An actuator's motor, brake and encoder stand in a row behind a cast housing and need a cover. The shaft's axis is 37 mm above the machine plate; lengths run from the housing's rear face.

- Outline, shared with the housing and a rear cap: 82 mm wide, underside 1 mm above the plate, arched top at 82.2 mm.
- Contents: a motor 56.4 mm square. Connectors and lead clips reach 35 mm above the axis and 33 mm to one side. The last plug ends at 122.4 mm.
- The cap's own plug stands 7.3 mm into the cover. The wiring between the two plugs needs at least 30 mm.
- Four long M4 screws draw the cap toward the housing, at ±35.5 mm, heights 6.5 and 71.5.
- Lips on housing and cap, set in 2.35 mm from the outline, centre the cover.
- It slides on over the plugged leads, before the cap's own plug goes in.
- Dry indoor air; 2,000 a year.

The same outline runs from housing to cap, so the cover is one piece of 6063-T6 extrusion, cut to length and anodised, with no other machining.

Length follows from the wiring: 122.4 + 7.3 + 30 gives about 160 mm. I take 164 mm, which leaves 34 mm for the wound leads. The long screws take up the saw's tolerance.

Walls are 2 mm, so the lips have 0.35 mm of room. That leaves ample space round the motor and its connectors.

Each corner holds a 4.5 mm way for its M4 screw. The ways open to the inside through 2.6 mm slits, so the die needs no separate thin pins for them. They also guide the long screws to their threads, which the fitter can't see. The cover has no holes or threads of its own; it is clamped between housing and cap.

CAD program (build123d, mm):

```python
"""Motor cover."""

import math
from build123d import *

WIDTH, HEIGHT, AXIS = 82, 82.2, 37
SILL = 1  # the underside lies this far above the machine plate, where z = 0
CLEAR = {2.5: 2.9, 3: 3.4, 4: 4.5, 5: 5.5, 6: 6.6}
SHOULDER_Z, CROWN_EDGE, SILL_EDGE = 75.5, 1.2, 2
COVER_L = 164
COVER_WALL = 2
TIES, TIE_INSET, TIE_BOSS, TIE_SLIT = ((35.5, SILL + 5.5), (35.5, 71.5)), 5.5, 4.3, 2.6
REARWARD = (0, 1, 0)


def front(y):
    """A face at y that looks toward the housing; its coordinates are x and z."""
    return Plane.XZ.offset(-y)


def both(*spots):
    """Each spot on the right and on the left."""
    return [(way * x, v) for x, v in spots for way in (1, -1)]


def crown_radius(drop=0.0):
    rise = HEIGHT - drop - SHOULDER_Z
    return ((WIDTH / 2) ** 2 + rise ** 2) / (2 * rise)


def crown_outline(inset=0.0, corner=None, drop=0.0):
    """The section of housing, motor cover and cap: upright sides under an arched top, which drop flattens."""
    with BuildSketch() as outline:
        with Locations((0, SILL + inset)):
            Rectangle(WIDTH - 2 * inset, HEIGHT, align=(Align.CENTER, Align.MIN))
        with Locations((0, HEIGHT - drop - crown_radius(drop))):
            Circle(crown_radius(drop) - inset, mode=Mode.INTERSECT)
        if corner != 0:
            fillet(outline.vertices().group_by(Axis.Y)[-1], corner or CROWN_EDGE)
            fillet(outline.vertices().group_by(Axis.Y)[0], corner or SILL_EDGE)
    return outline.sketch


def corner_pads(radius):
    """A pad in each corner that reaches to a radius round the tie screw."""
    with BuildSketch() as pads:
        with Locations(*both(*[(x + TIE_INSET, z + math.copysign(TIE_INSET, z - AXIS)) for x, z in TIES])):
            RectangleRounded(2 * (TIE_INSET + radius), 2 * (TIE_INSET + radius), radius)
    return pads.sketch


def sharp_corners(sketch):
    """The vertices at which an outline kinks."""
    edges = sketch.edges()
    ways = lambda v: [e.tangent_at(t) for e in edges for t in (0, 1) if (e.position_at(t) - Vector(v)).length < 1e-4]
    return [v for v in sketch.vertices() if len(w := ways(v)) == 2 and w[0].cross(w[1]).length > 0.01]


def room_outline(wall, pad, corner, drop=0.0):
    """The room inside the crowned section, less the corner pads."""
    with BuildSketch() as outline:
        add(crown_outline(wall, 0, drop))
        add(corner_pads(pad), mode=Mode.SUBTRACT)
        fillet(sharp_corners(outline.sketch), corner)
    return outline.sketch


def motor_cover_outline():
    with BuildSketch() as outline:
        add(crown_outline())
        add(room_outline(COVER_WALL, TIE_BOSS, 1), mode=Mode.SUBTRACT)
        for x, z in both(*TIES):
            with Locations(Location((x, z), math.degrees(math.atan2(math.copysign(1, AXIS - z), -math.copysign(1, x))))):
                Circle(CLEAR[4] / 2, mode=Mode.SUBTRACT)
                Rectangle(2 * TIE_BOSS, TIE_SLIT, align=(Align.MIN, Align.CENTER), mode=Mode.SUBTRACT)
    return outline.sketch


with BuildPart() as cover:
    extrude(front(0) * motor_cover_outline(), COVER_L, dir=REARWARD)

result = cover.part
```
